Cables and plugs run up the left side of a robot's upper arm in an open tray, and a cover has to close it to IP40, yet come off with a hand tool when a dealer needs the plugs. Taking the elbow axis as zero, x rearward and z up, the tray's flat rim follows an arc of 58 mm radius round the axis and one of 60 mm round (24, −155), joined by a tangent at the rear and a 200 mm hollow at the front. M4 threads in the rim wait at (52, 8), (−52, −8), (76, −137) and (−30, −152), and the cables stand up to 9 mm proud of it. The cover should resist flame, since motor leads lie beneath; 1,500 are made a year.

A shallow curved shell with screw seats, 1,500 times a year, suits injection moulding, and flame-retardant ABS meets the need near motor leads.

The cover follows the rim and rises 13 mm. With a 2.5 mm wall, 10.5 mm remain inside for cables that stand 9 mm proud. The sides lean in by 0.6 mm over the first 8 mm, so the part leaves the mould easily, and the outer edges are rounded to keep hoses and sleeves from catching.

Each M4 screw sits in a pocket 9 mm across with a 3.5 mm floor. The pockets run out through the cover's edge, so they form in the direction of opening. A two-part mould without slides is enough, and a key reaches the heads straight from the side. The moulding is painted to match the arm.

The model, in CadQuery:

```python
"""Left arm cover, x rearward and z up. The origin is on the shoulder axis, 300 below the elbow axis, in the arm's middle plane; the rim lies at y = -94."""

from math import acos, atan2, cos, degrees, dist, radians, sin, tan
import cadquery as cq

ARM_LENGTH = 300
ARM_SEAM = 94
ARM_OUTER = 107
CHEEK_R, CHEEK_LOBE = 58, (24, 145, 60)
DRAFT = tan(radians(1))
COVER_WALL = 2.5
CLEARANCE = 4.5
CAP_HEAD = 7
SCREW_GRIP = 3.5


def polar(r, angle, centre=(0, 0)):
    return centre[0] + r * cos(radians(angle)), centre[1] + r * sin(radians(angle))


def band(y, circles, inset=0):
    """The outline at y of a band laid anticlockwise round circles (x, z, r); a negative radius is a hollow."""
    normals = [
        degrees(atan2(b[1] - a[1], b[0] - a[0]) - acos((a[2] - b[2]) / dist(a[:2], b[:2])))
        for a, b in zip(circles, circles[1:] + circles[:1])
    ]
    runs = []
    for (u, v, r), start, end in zip(circles, normals[-1:] + normals[:-1], normals):
        sweep = (end - start) % 360 if r > 0 else -((start - end) % 360)
        runs.append([polar(r - inset, start + sweep * f, (u, v)) for f in (0, 0.5, 1)])

    outline = cq.Workplane("XZ", origin=(0, y, 0)).moveTo(*runs[0][0])
    for run, following in zip(runs, runs[1:] + runs[:1]):
        outline = outline.threePointArc(run[1], run[2]).lineTo(*following[0])
    return outline.close().val()


def notch(y, spot, angle, d, depth):
    """A drafted screw pocket that runs out through the edge of a cover."""
    plane = cq.Plane(
        origin=(spot[0], y, spot[1]),
        xDir=(cos(radians(angle)), 0, sin(radians(angle))),
        normal=(0, -1, 0),
    )
    wide = d + 4 * DRAFT * depth
    return (
        cq.Workplane(plane)
        .center(12, 0)
        .slot2D(24 + d, d)
        .workplane(offset=depth)
        .slot2D(24 + wide, wide)
        .loft(ruled=True)
    )


def cheek(y, inset=0):
    """An upper arm cheek, hollow on its front edge."""
    x, z, _ = CHEEK_LOBE
    middle = (x / 2, (z + ARM_LENGTH) / 2)
    hollow = (*polar(255, 180 + CHEEK_SLANT, middle), -200)
    return band(y, [(0, ARM_LENGTH, CHEEK_R), hollow, CHEEK_LOBE], inset)


def arm_cover_body(wall=0):
    """A loft with each crease above its rim rounded."""
    ease = 0.45 * wall
    crease = -(102 - ease)
    layers = [
        cheek(-ARM_SEAM, wall),
        cheek(crease, 0.6 + wall),
        cheek(-(ARM_OUTER - wall), 6 + ease),
    ]
    body = cq.Workplane(obj=cq.Solid.makeLoft(layers, True))
    body = body.edges().filter(lambda e: abs(e.Center().y - crease) < 0.01).fillet(5 - wall)
    return body.faces("<Y").edges().fillet(8 - wall)


CHEEK_SLANT = degrees(atan2(CHEEK_LOBE[0], ARM_LENGTH - CHEEK_LOBE[1]))
# Each screw's (x, z) and the angle toward the cover's edge
CHEEK_SCREW_SPOTS = [
    (polar(r - 5.5, CHEEK_SLANT + turn, (x, z)), CHEEK_SLANT + turn)
    for x, z, r, turns in ((0, ARM_LENGTH, CHEEK_R, (0, 180)), (*CHEEK_LOBE, (10, 168)))
    for turn in turns
]


def make_left_arm_cover():
    """Sinks a pocket for each screw into the cover's edge, and leaves a boss round it."""
    d = CAP_HEAD + 2
    head = -(ARM_SEAM + SCREW_GRIP)
    foot = head + SCREW_GRIP + 1
    outside = arm_cover_body()
    inside = arm_cover_body(COVER_WALL)
    for spot, angle in CHEEK_SCREW_SPOTS:
        outside = outside.cut(notch(head, spot, angle, d, 30))
        inside = inside.cut(notch(foot, spot, angle, d + 3, 35))
    cover = outside.cut(inside)

    # Drafted screw holes
    r = CLEARANCE / 2 + 0.1
    for (x, z), _ in CHEEK_SCREW_SPOTS:
        peg = cq.Solid.makeCone(
            r, r - DRAFT * SCREW_GRIP, SCREW_GRIP, cq.Vector(x, -ARM_SEAM, z), cq.Vector(0, -1, 0)
        )
        cover = cover.cut(cq.Workplane(obj=peg))
    return cover


result = make_left_arm_cover()
```
